Design the piston of a double-acting hydraulic cylinder that tilts a demolition robot's breaker. Pressure reaches 25 MPa on either side, and the piston's two ends are the cylinder's stops.

Datum: the cylinder's axis.

- Bore 100 mm.
- Rod end: an M42 × 2 stud 63 mm long. Its last 5 mm before the shoulder is a relief, 38 mm across, that holds an O-ring of 38 × 3. The 60 mm rod's shoulder is flat out to 57 mm across.
- The bought seal with its guide rings needs a groove 20 mm wide and 83.8 mm across at the bottom.
- At one end the piston stops on a land 66 mm across. At the other it stops on the gland, where a 16 mm port is centred 10.5 mm from the gland's face and must stay open.
- It must not unscrew.
- 40 a year.

Ductile iron runs well in a steel bore should the guide rings wear, and the whole piece is turned. It is 64 mm long, so the 63 mm stud stays 1 mm inside the end that strikes the stop.

The body is 99.8 mm across, 0.1 mm clear of the bore on each side, and the guide rings do the guiding. Toward the gland it steps down to 76 mm for the last 14 mm, so that oil still gets past it to the port at full stroke. At the other end a 78 mm step covers the 66 mm land.

Pushing, some 162 kN passes into the rod's shoulder over about 1,000 mm²: roughly 160 MPa in compression.

A 43 mm counterbore squeezes the O-ring, which is 44 mm across, by 0.5 mm a side. Its mouth flares to 44.4 mm, so the ring slides in uncut. Two holes in the end face take a pin spanner. A radial M6 set screw, sunk in the 78 mm step, locks the thread.

CAD program (build123d, mm):

```python
"""Piston 100. Its counterbore takes the O-ring that lies in the rod's thread relief; a cone of 19 degrees, its edges polished round, leads the ring in."""

import cmath
import math
from build123d import *

PISTON_L = 64
PISTON_NOSE = 14
ROD_RELIEF = 5
ROD_THREAD = {60: 42, 70: 52}  # by the rod, at both its ends
SPANNER_HOLE = 7
PISTON_LOCK = (6, 16)
PISTON_SEAL = (22, 42, 8)
PISTON_COUNTERBORE, PISTON_LEAD_IN = 0.5, (2, 0.7)  # a side over the rod's thread; length and flare of its mouth


class Round(tuple):
    """A corner of an outline that wraps round a centre: Round(x, y, radius)."""

    def __new__(cls, x, y, radius):
        return super().__new__(cls, (x, y, radius))


def pair(point):
    return (point.real, point.imag)


def tangents(corners):
    """The straight runs between the corners of an anticlockwise outline."""
    circles = [(complex(c[0], c[1]), c[2] if isinstance(c, Round) else 0) for c in corners]
    runs = []
    for (a, ra), (b, rb) in zip(circles, circles[1:] + circles[:1]):
        out = -1j * (b - a) / abs(b - a) * cmath.exp(1j * math.asin((ra - rb) / abs(b - a)))
        runs.append([a + ra * out, b + rb * out])
    return runs


def outline(*corners):
    """A sketch from its corners: (x, y) is sharp, (x, y, r) has a fillet, Round(x, y, r) wraps round a pin."""
    runs, arcs = tangents(corners), []
    ways = [(b - a) / abs(b - a) for a, b in runs]
    for k, corner in enumerate(corners):
        if len(corner) == 3:
            turn, radius = cmath.phase(ways[k] / ways[k - 1]), corner[2]
            if isinstance(corner, Round):
                turn %= math.tau
            else:
                runs[k - 1][1] -= ways[k - 1] * radius * math.tan(abs(turn) / 2)
                runs[k][0] += ways[k] * radius * math.tan(abs(turn) / 2)
            spoke = -1j * ways[k - 1] * math.copysign(radius, turn)
            arcs.append((runs[k - 1][1], runs[k - 1][1] - spoke + spoke * cmath.exp(0.5j * turn), runs[k][0]))
    with BuildSketch() as sketch:
        with BuildLine():
            for a, b in runs:
                if abs(b - a) > 1e-6:
                    Line(pair(a), pair(b))
            for arc in arcs:
                ThreePointArc(*map(pair, arc))
        make_face()
    return sketch.sketch


def turned(*profile):
    """A round piece about Z from its half section: (radius, z), or (radius, z, fillet)."""
    with BuildPart() as part:
        with BuildSketch(Plane.XZ):
            add(outline(*profile))
        revolve(axis=Axis.Z)
    return part.part


def groove(radius, size, way=-1):
    """The four corners of a seal groove in a round face."""
    z0, z1, depth = size
    return [(radius, z0), (radius + way * depth, z0), (radius + way * depth, z1), (radius, z1)]


def drill(holes):
    """Features of the piece being built: holes as (mouth, direction, d, depth)."""
    add([Solid.make_cylinder(d / 2, depth, Plane(at, z_dir=way)) for at, way, d, depth in holes], mode=Mode.SUBTRACT)


def drilled(shape, holes, pointed=()):
    """pointed: the diameters whose holes end in the drill's cone."""
    with BuildPart() as part:
        add(shape)
        drill(holes)
        for at, way, d, depth in (hole for hole in holes if hole[2] in pointed):
            add(Solid.make_cone(d / 2, 0, 0.3 * d, Plane(at, z_dir=way).offset(depth)), mode=Mode.SUBTRACT)
    return part.part


Z = (0, 0, 1)
BACK_X = (-1, 0, 0)


def lock_seat(rod):
    """Where the head of the set screw lies that locks the piston on the rod's thread."""
    return (ROD_THREAD[rod] / 2 + PISTON_LOCK[1], 0, PISTON_NOSE / 2)


bore = 100
rod = 60

r, nose, hole, foot = bore / 2 - 0.1, bore / 2 - 12, ROD_THREAD[rod] / 2, lock_seat(rod)[0] + 2
seat, (cone, flare) = hole + PISTON_COUNTERBORE, PISTON_LEAD_IN
shape = turned((hole, 0), (foot, 0), (foot, PISTON_NOSE), (r - 1, PISTON_NOSE), (r, PISTON_NOSE + 2), *groove(r, PISTON_SEAL), (r, PISTON_L - PISTON_NOSE - 2),
               (r - 1, PISTON_L - PISTON_NOSE), (nose, PISTON_L - PISTON_NOSE), (nose, PISTON_L), (seat + flare, PISTON_L), (seat, PISTON_L - cone),
               (seat, PISTON_L - ROD_RELIEF), (hole, PISTON_L - ROD_RELIEF))

result = drilled(shape, [((foot, 0, PISTON_NOSE / 2), BACK_X, PISTON_LOCK[0], foot), *(((0, s * (hole + foot) / 2, 0), Z, SPANNER_HOLE, 9) for s in (1, -1))])
```
